The upright of a rolling TV stand carries a bought swivel head that slides and turns on a 60 mm round outside. Heights are from its lower end, which is welded to a plug that reaches 9 mm inside. The head is 60 mm tall, and its middle must reach at least 840 mm; the top may be no higher than 1,130 mm. The load is 245 N, 120 mm off the axis, with 1.5 times that as proof. A sliding collar grips the outside anywhere with three cup-point screws at 1,100 N each. Leads run down inside from the top and leave low at the rear through a rubber ring, 48 mm across its lip, that snaps into a 40 mm hole. The collar must be stopped above that ring. It is for indoor use and stays in full view; 3,000 a year.

Stock stainless 304 tube, 60 x 3 mm, gives the head its size and a surface that only needs brushing. Strength is no issue: at the cable hole, the weakest section, 1.5 times the load makes about 15 MPa. The wall is there for the cup points, which would dent a thin tube; that is still to be tested on a sample.

At 987 mm long, the tube lets the head's middle go well above 840 mm and stays under the limit.

The 40 mm cable hole is centred 50 mm up in the rear wall, clear of the plug. An M5 thread at 90 mm takes a stop screw, whose 8.5 mm head halts the collar at 94 mm, 20 mm above the rubber ring's lip. The 3 mm wall gives that thread nearly four turns. The tube is sawn square, and both holes are made in one jig so that they line up.

CAD program (CadQuery, mm):

```python
"""Column."""

import cadquery as cq

COLUMN_D = 60
COLUMN_WALL = 3
COLUMN_BORE = COLUMN_D - 2 * COLUMN_WALL
COLUMN_L = 987
CABLE_HOLE_D, CABLE_HEIGHT = 40, 50  # the leads enter at the top and leave here, in the rear wall
STOP_HEIGHT = 90  # a screw in the rear wall stops the collar above the leads
STOP_THREAD = 5

column = (
    cq.Workplane("XY")
    .circle(COLUMN_D / 2)
    .circle(COLUMN_BORE / 2)
    .extrude(COLUMN_L)
)

rear_holes = (
    cq.Workplane("XZ")
    .moveTo(0, CABLE_HEIGHT)
    .circle(CABLE_HOLE_D / 2)
    .moveTo(0, STOP_HEIGHT)
    .circle(STOP_THREAD / 2)  # M5 for the stop screw
    .extrude(-COLUMN_D)
)

result = column.cut(rear_holes)
```
